This plate is half of the inner end face of a transfer cart's end module, where a middle frame is attached. Two meet on the cart's centre line. Positions are from that line and the lower edge.

- The face is 410 mm high and ends at 1,800 mm, flush with the side plate.
- The middle frame's joint plate is 25.4 mm thick, with 22 mm holes at 1,113 and 1,261 mm, 81 and 271 mm up, and 16 mm dowel holes at the same two distances, 176 mm up. Each joint carries about 3 kN.
- A drive motor 164 mm across passes through, its axis at 1,392 mm and 127.5 mm up. It is swung in from below.
- Cables and lifting slings pass at 705 mm, 87 mm up.
- The cutting table takes 3 m.

The whole face would be 3,600 mm, so it has to be two plates, and I want them to be the same part. Every opening goes straight through, so turning the plate round gives the other half.

The joint sets the thickness. There is no good access for nuts inside the closed beam, so the plate itself is tapped M20. At 25.4 mm thick it gives a 50 mm bolt 21.6 mm of thread after the joint plate and a washer. Bolt and dowel holes are made after welding, when the face has stopped moving.

The motor opening is a notch, open at the bottom, because the motor comes up from below. It is 210 mm wide and 225 mm high, which leaves 23 mm at each side. Its corners have an 80 mm radius to spread the stress, and 185 mm of plate remains above. A 180 × 85 mm window takes cables and slings. The material is S355, laser cut.

The part in build123d (millimetres):

```python
"""Rear plate. Heights (z) count from 75 below its lower edge."""

from build123d import *

T25 = 25.4
SIDES = (-1, 1)
CAR_W = 3600
BOTTOM = 75
TOP = 485
WINDOW_Y, WINDOW_Z, WINDOW = 705, 162, (180, 85)  # for cables; it also takes slings and toe jacks
DRIVE_Y = 1392
MOTOR_NOTCH_W, MOTOR_NOTCH_TOP = 210, 300
SPINE_Y = 1187
JOINT_BOLT_Y = 74
JOINT_BOLT_ZS = (156, 346)
DOWEL_D = 16
DOWEL_Z = 251
CUT = Mode.SUBTRACT


def circles(d, points):
    """Round holes in the open sketch."""
    with Locations(*points):
        Circle(d / 2, mode=CUT)


def outline(points):
    """An anticlockwise polygon in the open sketch."""
    turn = sum(a[0] * b[1] - b[0] * a[1] for a, b in zip(points, [*points[1:], points[0]]))
    Polygon(*(points if turn > 0 else points[::-1]), align=None)


with BuildPart() as plate:
    with BuildSketch(Plane.YZ):
        outline([(0, BOTTOM), (CAR_W / 2, BOTTOM), (CAR_W / 2, TOP), (0, TOP)])
        with Locations((WINDOW_Y, WINDOW_Z)):
            RectangleRounded(*WINDOW, 8, mode=CUT)
        with Locations((DRIVE_Y, BOTTOM)):  # the travel motor passes here
            RectangleRounded(MOTOR_NOTCH_W, 2 * (MOTOR_NOTCH_TOP - BOTTOM), 80, mode=CUT)
        circles(20, [(SPINE_Y + s * JOINT_BOLT_Y, z) for s in SIDES for z in JOINT_BOLT_ZS])
        circles(DOWEL_D, [(SPINE_Y + s * JOINT_BOLT_Y, DOWEL_Z) for s in SIDES])
    extrude(amount=T25)

result = plate.part
```
